This part is the foot and lower post of a turning pipette stand. Heights are from the bench, on the stand's axis.

- A steel ballast disc, 138 mm across, lies from 4 to 12 mm up. It must be centred and held down from above. It has four 12 mm holes at 50 mm radius.
- A cover, 152 mm across, closes the underside from 1.5 mm up. Four 2.9 mm thread-forming screws come up through the ballast's holes and reach 17.2 mm. Round each screw a cup on the cover, 11 mm across, rises inside the hole to 6.9 mm.
- A column, 33 mm across, stands on the top face at 121 mm. Its M8 stud enters a headed brass insert, 12.7 mm long, for a 9.6 mm hole. The column's foot is relieved in a ring at 10 mm radius.

Pipette tips hang down to 50 mm above the bench at 62 to 66 mm radius. The post sees a bending moment of 3.8 N·m. Turned over under a shelf, the part bears a 60 N pull. It is wiped with ethanol and bleach. We need 20,000 a year.

One ABS moulding makes both foot and post, cored from below so that it leaves a straight-pull mould. The wall is 2.5 mm, with a 3.2 mm end wall at the top. The foot is 158 mm across and rises as a shallow cone, only 17 to 18 mm high where the tips hang. The post tapers from about 38 to 33 mm, which gives it draft.

Eight ribs, 1.2 mm thick, stiffen the cone and locate the ballast. They are stepped, so the disc seats against them at 12 mm and is centred with 0.3 mm of play. Four 6.2 mm bosses reach down into the ballast's holes to 7.2 mm, which gives each screw 10 mm of thread.

At the top, a boss inside the post holds the insert, with a recess so that its head lies flush. The 60 N pull puts only 0.16 N/mm² on its knurls. The bending moment loads them harder: 3.8 N·m, prising about the column's edge 16.5 mm from the axis, pulls with about 230 N, or 0.6 N/mm², which is still little for ABS. The sprue sits on the top face at 10 mm radius, where the column's relief clears its stub.

The part in CadQuery (millimetres):

```python
"""Base."""

from math import radians, tan
import cadquery as cq

WALL = 2.5
RIB = 1.2
DRAFT = 1
RIB_DRAFT = 0.5
INSERT_HOLE = 9.6
INSERT_L = 12.7
INSERT_HEAD_D, INSERT_HEAD_T, BOSS_R, BOSS_L, END_WALL = 11.1, 1.3, 8.8, 14, 3.2
BASE_R, RIM_Z, RIM_TOP, RIM_ROUND = 79, 1, 13, 3
STEM_FOOT_R, STEM_FOOT_Z, STEM_BLEND = 19.5, 31, 16
SEAM_R, SEAM_Z = 16.5, 121
COVER_Z = 1.5
RIBS = 8
BALLAST_D = 138
BALLAST_T = 8
BALLAST_PLAY = 0.3
SCREWS = 4
SCREW_R = 50
SCREW_BOSS_D = 6.2
BOSS_Z = 7.2
PILOT_D = 2.4
PILOT_L = 11
PLAY = 0.1
BALLAST_Z = COVER_Z + WALL


def lean(height, angle=DRAFT):
    return height * tan(radians(angle))


def outline(corners):
    """A face through the corners, each rounded to its radius."""
    points = [corner[:2] for corner in corners]
    sketch = cq.Sketch().polygon(points + points[:1])
    for x, y, radius in corners:
        if radius:
            sketch = sketch.vertices(cq.selectors.NearestToPointSelector((x, y, 0))).fillet(radius).reset()
    return sketch


def post(radius, z0, z1, angle=DRAFT):
    """A drafted round from z0 to z1."""
    return cq.Solid.makeCone(radius, radius - lean(z1 - z0, angle), z1 - z0, cq.Vector(0, 0, z0))


def turned(corners):
    """A section revolved about z."""
    return cq.Workplane("XZ").placeSketch(outline(corners)).revolve(360, (0, 0, 0), (0, 1, 0))


def insert_end(radius, z):
    """Section of a tube's top and its insert boss, from the outer edge round to the inner wall."""
    mouth, hole, seat = INSERT_HEAD_D / 2 + PLAY, INSERT_HOLE / 2, z - INSERT_HEAD_T
    return [(radius, z, 0.4), (mouth, z, 0), (mouth, seat, 0), (hole, seat, 0), (hole - lean(INSERT_L, RIB_DRAFT), z - BOSS_L, 0),
            (BOSS_R - lean(BOSS_L), z - BOSS_L, 0.5), (BOSS_R, z - END_WALL, 0.6), (radius - WALL, z - END_WALL, 0.6)]


def base_flank(inset):
    """Section of the base's rim, cone and blend, outside or inset."""
    drop = 0.75 * inset
    return [(BASE_R - inset, RIM_Z, 0.6), (BASE_R - inset - lean(RIM_TOP, 2), RIM_TOP - drop, RIM_ROUND - drop),
            (STEM_FOOT_R - inset, STEM_FOOT_Z - drop, STEM_BLEND + inset)]


def base_inside():
    """All that lies within the middle of the base's wall."""
    return turned(base_flank(WALL / 2) + [(SEAM_R - WALL / 2, SEAM_Z, 0), (0, SEAM_Z, 0), (0, RIM_Z, 0)])


def at_screws(shape):
    """The shape at each screw, raised to the bosses' ends."""
    return (
        cq.Workplane("XY", origin=(0, 0, BOSS_Z))
        .polarArray(SCREW_R, 0, 360, SCREWS)
        .eachpoint(lambda loc: shape.moved(loc), useLocalCoordinates=True)
    )


# The ribs are stepped to seat and centre the ballast, and the screws' bosses end inside its holes
rib_start = STEM_FOOT_R + WALL
rib_top = 2 * STEM_FOOT_Z
rib_height = rib_top - BOSS_Z
rib_spread = 2 * lean(rib_height, RIB_DRAFT)

# Drawn at their wide top and narrowed on the way down
ribs = (
    cq.Workplane("YX", origin=(0, 0, rib_top))
    .polarArray((rib_start + BASE_R) / 2, 0, 360, RIBS)
    .rect(BASE_R - rib_start + rib_spread, RIB + rib_spread)
    .extrude(rib_height, taper=RIB_DRAFT)
)

base = (
    ribs
    .cut(cq.Workplane(obj=post(BALLAST_D / 2 + BALLAST_PLAY, BALLAST_Z, BALLAST_Z + BALLAST_T)))
    .union(at_screws(post(SCREW_BOSS_D / 2, 0, STEM_FOOT_Z, -RIB_DRAFT)))
    .cut(at_screws(post(PILOT_D / 2, 0, PILOT_L, RIB_DRAFT)))
    .intersect(base_inside())
    .union(turned(base_flank(0) + insert_end(SEAM_R, SEAM_Z) + base_flank(WALL)[::-1]))
)

result = base
```
